- Side plate of a hinged arm on a glass lifter. Two of them straddle the fixed arm and join the hinge pin to an upright bulkhead.
- Datum: hinge pin centre; x outward along the arm, y up.
- Pin: 16 mm, in line with the opposite plate.
- Bulkhead: its near face is at x = 53. The arm tube beyond it has its underside at y = -25.
- An adjusting bolt pulls on the bulkhead at y = 77, through a slot whose lower end is at y = 62.
- Worst load for the pair: 7.6 kN along x at the pin with 1.5 kN downward.
- 800 a year, for indoor halls.

The bolt pulls above the hinge and tries to bend the bulkhead back, so the cheek has to support that plate as high as it can. Its welded edge runs from y = -25, level with the arm's underside, up to y = 63, just past the lower end of the bolt's slot. That gives 88 mm of weld length.

From there the outline narrows in straight lines to a 23 mm radius round the pin. Each cheek takes 3.8 kN. Beside the hole, 30 mm of width remains, so 3,800 / (30 x 8) = 16 MPa. Mild steel S235, 8 mm thick, is plenty, and the pin's bearing pressure is only 30 MPa.

A flat shape with one hole is a laser job. The hole is cut at 13 mm, then drilled out and reamed to 16 mm through both cheeks once they are welded, with 0.5 mm lead-ins.

The model, in CadQuery:

```python
"""Arm cheek."""

import math
import cadquery as cq

LEAD_IN = 0.5  # chamfer of bores and pins
LIGHT = 8
TUBE = 50
BEAM_Z = 270
SLEEVE = 60
ARM_Z = BEAM_Z - SLEEVE / 2 - TUBE / 2
KNEE_Y, KNEE_PIN = 242, 16
BULKHEAD_Y = 295
CHEEK_TOP = 278  # the cheeks back the bulkhead up to the slot
KNEE_R = 23


def tangent_point(x, y, r, side):
    """Where the tangent from (x, y) touches a circle of radius r round the origin; side 1 is anticlockwise, -1 clockwise."""
    a = math.atan2(y, x) + side * math.acos(r / math.hypot(x, y))
    return r * math.cos(a), r * math.sin(a)


reach = BULKHEAD_Y - KNEE_Y
low = (reach, -TUBE / 2)
high = (reach, CHEEK_TOP - ARM_Z)

cheek = (
    cq.Workplane("XY")
    .moveTo(*low)
    .lineTo(*high)
    .lineTo(*tangent_point(*high, KNEE_R, 1))
    .threePointArc((-KNEE_R, 0), tangent_point(*low, KNEE_R, -1))
    .close()
    .extrude(LIGHT)
)

# Through hole with a lead-in at both ends
cheek = (
    cheek.faces(">Z")
    .workplane(origin=(0, 0, LIGHT))
    .hole(KNEE_PIN)
    .edges(cq.selectors.RadiusNthSelector(0))
    .chamfer(LEAD_IN)
)

result = cheek
```
